This ring joins a pump shaft to the balls of an angular contact bearing and also carries the cage. Measure from the shaft axis and the plane of the ball centres, z = 0.

The shaft seat is 50 k5. Shaft shoulder and nut bear on the ring's faces at z = −10 and z = +10; they are at least 57 mm in diameter, with fillets up to 1 mm. Fourteen 12.7 mm balls run on a 69.8 mm circle. Each touches this ring on the side toward the axis and −z, 25° from the radial plane. The brass cage has a 63.2 mm bore and needs 0.3 mm of diametral play on this ring. Its two unbroken rims lie between z = 6.55 and 9 mm on either side.

At a standstill, thrust of 30.5 kN pushes the ring toward +z, 5.2 kN a ball; alternatively, 30.5 kN radial load puts about 10.5 kN on one ball. Speed is 3,000 rpm, in lubricant at up to 120 °C. We need 20,000 a year.

The raceway and the cage guide share one outside diameter. Taking 0.3 mm of play from the cage's 63.2 mm bore gives two lands of 62.9 mm, one under each rim. Only the −z flank of the groove carries thrust, but the cage needs both lands.

The groove radius is 6.604 mm, 0.52 of the ball. This close fit keeps the pressure down where the ring curves away from the ball. Its centre lies on the 25° load line. The groove is 2.9 mm deep, which gives the contact room to climb under thrust, and leaves a 3.5 mm wall above the bore. R0.2 blends take the sharpness off its edges.

Lead-ins 3.2 mm long at 20° ease the ring onto the shaft and clear its fillets.

The material is 100Cr6 tube, turned soft and hardened in oil to 61 HRC for the contact loads. Faces, lands, raceway and bore are then ground, and the raceway honed. The groove runs out over the lands, so the wheel can reach it.

The model, in FreeCAD:

```python
"""Inner ring."""

from math import cos, radians, sin, sqrt, tan

import FreeCAD as App
import Part
from FreeCAD import Vector

BORE = 50
WIDTH = 20
LEAD_LENGTH = 3.2
LEAD_ANGLE = 20
CORNER_R = 1.2
BALL_D = 12.7  # 1/2 inch, ISO 3290
PITCH_D = 69.8
CONTACT_ANGLE = 25
GROOVE_EDGE_R = 0.2  # blends the raceway into its shoulders
INNER_SHOULDER_D = 62.9  # two ground lands that guide the cage
INNER_GROOVE_R = 0.52 * BALL_D  # as ISO 76 rates it
SHOULDER_CHAMFER = 0.7


def on_load_line(distance):
    """(radius, z) of the point so far from a ball's centre toward its contact with the outer ring."""
    return PITCH_D / 2 + distance * cos(radians(CONTACT_ANGLE)), distance * sin(radians(CONTACT_ANGLE))


def circles(shape, radius, heights):
    """The circular edges of this radius whose centres lie at one of the heights."""
    return [
        edge
        for edge in shape.Edges
        if isinstance(edge.Curve, Part.Circle)
        and abs(edge.Curve.Radius - radius) < 1e-4
        and any(abs(edge.Curve.Center.z - z) < 1e-4 for z in heights)
    ]


INNER_GROOVE_AT = on_load_line(INNER_GROOVE_R - BALL_D / 2)
LEAD_DEPTH = LEAD_LENGTH * tan(radians(LEAD_ANGLE))

bore, shoulder, face = BORE / 2, INNER_SHOULDER_D / 2, WIDTH / 2
groove_radius, groove_z = INNER_GROOVE_AT
half_groove = sqrt(INNER_GROOVE_R**2 - (groove_radius - shoulder) ** 2)  # half its width at the shoulders

groove_bottom = Vector(shoulder, 0, groove_z - half_groove)
groove_top = Vector(shoulder, 0, groove_z + half_groove)
groove = Part.Arc(groove_bottom, Vector(groove_radius - INNER_GROOVE_R, 0, groove_z), groove_top)
outline = Part.makePolygon([
    groove_top,
    Vector(shoulder, 0, face),
    Vector(bore + LEAD_DEPTH, 0, face),
    Vector(bore, 0, face - LEAD_LENGTH),
    Vector(bore, 0, LEAD_LENGTH - face),
    Vector(bore + LEAD_DEPTH, 0, -face),
    Vector(shoulder, 0, -face),
    groove_bottom,
])
profile = Part.Face(Part.Wire(outline.Edges + [groove.toShape()]))
ring = profile.revolve(Vector(0, 0, 0), Vector(0, 0, 1), 360)

ring = ring.makeFillet(GROOVE_EDGE_R, circles(ring, shoulder, (groove_bottom.z, groove_top.z)))
ring = ring.makeFillet(CORNER_R, circles(ring, bore + LEAD_DEPTH, (-face, face)))
ring = ring.makeChamfer(SHOULDER_CHAMFER, circles(ring, shoulder, (-face, face)))

result = ring
Part.show(result)
```
